Seven cables enter a robot's base and go on to its turning column. This bracket holds the clamp that keeps their twist and pull off the connector behind it.

The datum is a flat cast pad that faces down, about 44 x 100 mm, with two M8 threaded holes 60 mm apart. The clamp is a bought M75 conduit fitting. Its axis is level, square to the line of the two holes and midway between them, 64 mm below the pad. Its seating face lies 34 mm from that line and looks away from it. The fitting has an 88 mm flange on that face, and behind it a twelve-sided nut 90 mm across flats and 8 mm thick; its thread is 14 mm long.

Allow for 300 N along the cables if somebody hauls on them. The place is dry to damp, down to -30 °C. Yearly need: 200.

An angle with one bend does this: a short foot on the pad and a leg that hangs down with the fitting in it. I cut it by laser from 4 mm S235, bend it on the brake and powder-coat it. The fitting's thread takes that sheet plus its 8 mm nut with 2 mm to spare.

The hauling force bends the foot hardest at the screw line. There 300 N x 64 mm = 19.2 N m acts on a section 104 mm wide less two 9 mm holes, 229 mm³, which gives 84 MPa. The steel yields at 235.

The fitting's hole is 75.6 mm, 0.3 mm free a side. The leg is 104 mm wide with a rounded end, so 14 mm of metal surrounds the hole and the 88 mm flange lies fully on it. The bend ends 8 mm below the pad and the nut's corners begin at 17 mm, so the nut sits flat.

CAD program (CadQuery, mm):

```python
"""Base bracket. The origin lies on the pad's face, midway between its two holes; +z points down in the robot, so the leg that hangs there rises here."""

import cadquery as cq

CLEAR = {3: 3.4, 4: 4.5, 5: 5.5, 6: 6.6, 8: 9, 10: 11, 12: 13.5, 16: 17.5, 24: 26}

PANEL_Z = 108
SEAT_LOW = 172
HARNESS_SCREWS = [(0, -30), (0, 30)]
SHEET = 4
FITTING_D = 75
FITTING_HOLE = FITTING_D + 0.6
HARNESS_LEG = 34  # from the screw line to the leg's outer face, where the fitting seats
HARNESS_HOLE = SEAT_LOW - PANEL_Z  # height of the fitting's hole on the leg

bend = 2 * SHEET  # outside radius; the inside radius is one thickness
top = HARNESS_HOLE + 52

result = (
    cq.Workplane("XZ")
    .moveTo(-14, 0)
    .lineTo(HARNESS_LEG - bend, 0)
    .tangentArcPoint((HARNESS_LEG, bend), relative=False)
    .lineTo(HARNESS_LEG, top)
    .lineTo(HARNESS_LEG - SHEET, top)
    .lineTo(HARNESS_LEG - SHEET, bend)
    .tangentArcPoint((HARNESS_LEG - bend, SHEET), relative=False)
    .lineTo(-14, SHEET)
    .close()
    .extrude(52, both=True)
    # rounded corners of the pad and of the leg
    .edges("|Z and <X").fillet(8)
    .edges("|X and >Z").fillet(50)
    # screw holes in the pad
    .copyWorkplane(cq.Workplane("XY"))
    .pushPoints(HARNESS_SCREWS)
    .circle(CLEAR[8] / 2)
    .cutBlind(SHEET)
    # fitting hole in the leg
    .copyWorkplane(cq.Workplane("YZ", origin=(HARNESS_LEG, 0, 0)))
    .pushPoints([(0, HARNESS_HOLE)])
    .circle(FITTING_HOLE / 2)
    .cutBlind(-SHEET)
)
```
